Carrying 178 A rms, this terminal leads from a soldered pad inside a power module to an M5 screw outside, where it takes 3 Nm and a 40 N upward pull. With zero at the screw's axis and the pad's surface, the contact face is at 25.73 mm, and the free part of the pad runs from −2.0 to 5.6 mm along and from −1.3 to 6.5 mm toward the back; a dam 3.4 to 4.6 mm back hangs down to 6.7 mm, and behind it epoxy fills from 8.2 to 12.7 mm, over gel. The lid, with a 10.3 × 1.5 mm slot centred 6.6 mm back, is lowered over the terminal after soldering, a nut is dropped in front of the slot, and only then may the terminal cover it; 200,000 a year.

The part must pass the slot upright and then cover the nut, so it is a strip whose tab is folded last. Half-hard copper, 1.21 mm thick, is cut and bent in a progressive die and nickel plated.

The riser is 10 mm wide. A 40 N pull, 6.6 mm in front of it, gives 40 × 6.6/2.44 = 108 MPa at the fold, under half of the strip's yield. The hole, 5.7 × 6.4 mm, is longer front to back to absorb scatter in the fold.

Ears 13.4 mm across, with sloping shoulders, lie mostly in the epoxy and keep cable forces off the solder.

Below them the strip runs forward under the dam with 0.8 mm to spare, then down and back into the foot. This loop flexes as the parts warm. It is 7 mm wide, the room the pad leaves, and at 21 A/mm² it relies on the cooled pad. The foot has 30 mm² of solder.

The part in CadQuery (millimetres):

```python
"""AC terminal."""

from math import radians, tan
import cadquery as cq

WIDTH = 20.8
HEIGHT = 30
TERMINAL_PITCH, MIDDLE_X = 20, 5
TERMINAL_X = MIDDLE_X + TERMINAL_PITCH
BASE_T = 3.04
TILE_X = 16
TILE_L = 31.2
TILE_T = 0.63
FOIL_T = 0.3
MARGIN = 1
FOIL_L = TILE_L - 2 * MARGIN
TILE_Z = BASE_T + FOIL_T
PAD_Z = TILE_Z + TILE_T
CIRCUIT_Z = PAD_Z + FOIL_T
TAB_W, TAB_T, TAB_FRONT, TAB_CORNER, RISER_Y, TAB_R = 10, 1.21, -6.2, 1.5, 6.6, 1.1
TAB_HOLE_W = 5.7
TAB_HOLE_L = 6.4
LOOP_Y, TOE_Y, LOOP_RISE = 0.3, 6.3, 4.7  # the expansion loop
EAR_Z, EAR_H, EAR_W, EAR_ANGLE, EAR_R = 7.7, 3, 13.4, 30, 0.6  # the ears that the epoxy grips
OUTER_FOOT_W, FOOT_MARGIN = 7, 0.2
OUTER_X = TILE_X + FOIL_L / 2 - FOOT_MARGIN
AC_FOOT = (OUTER_X - OUTER_FOOT_W - TERMINAL_X, OUTER_X - TERMINAL_X)


def terminal_strip():
    """Foot, expansion loop, riser and tab: a bent strip, wider than the terminal."""
    half, top = TAB_T / 2, HEIGHT - CIRCUIT_Z
    inner, outer = TAB_R, TAB_R + TAB_T
    # y, z and bend radius of each corner
    corners = [
        (TOE_Y, 0, 0),
        (LOOP_Y - half, 0, outer),
        (LOOP_Y - half, LOOP_RISE + TAB_T, outer),
        (RISER_Y - half, LOOP_RISE + TAB_T, inner),
        (RISER_Y - half, top - TAB_T, inner),
        (TAB_FRONT, top - TAB_T, 0),
        (TAB_FRONT, top, 0),
        (RISER_Y + half, top, outer),
        (RISER_Y + half, LOOP_RISE, outer),
        (LOOP_Y + half, LOOP_RISE, inner),
        (LOOP_Y + half, TAB_T, inner),
        (TOE_Y, TAB_T, 0),
    ]
    strip = (
        cq.Workplane("YZ")
        .polyline([(y, z) for y, z, _ in corners])
        .close()
        .extrude(TERMINAL_PITCH, both=True)
    )
    for y, z, radius in corners:
        if radius:
            strip = strip.edges("|X").edges(cq.selectors.NearestToPointSelector((0, y, z))).fillet(radius)
    return strip


def terminal_outline(foot):
    """Seen from the front: the foot, the ears with sloping shoulders, and the riser."""
    sides = []
    for side, foot_x in zip((-1, 1), foot):
        ear = max(EAR_W / 2, side * foot_x)
        neck_z = EAR_Z + EAR_H + (ear - TAB_W / 2) * tan(radians(EAR_ANGLE))
        sides.append([(foot_x, -HEIGHT), (foot_x, EAR_Z), (side * ear, EAR_Z), (side * ear, EAR_Z + EAR_H),
                      (side * TAB_W / 2, neck_z), (side * TAB_W / 2, 2 * HEIGHT)])
    return (
        cq.Workplane("XZ")
        .polyline(sides[1] + sides[0][::-1])
        .close()
        .extrude(WIDTH, both=True)
        .edges("|Y")
        .fillet(EAR_R)
    )


tab_hole = (
    cq.Workplane("XY", origin=(0, 0, HEIGHT - CIRCUIT_Z - TAB_T / 2))
    .slot2D(TAB_HOLE_L, TAB_HOLE_W, 90)
    .extrude(TAB_T, both=True)
)

result = (
    terminal_strip()
    .intersect(terminal_outline(AC_FOOT))
    .edges("|Z")
    .edges("<Y")
    .chamfer(TAB_CORNER)
    .cut(tab_hole)
)
```
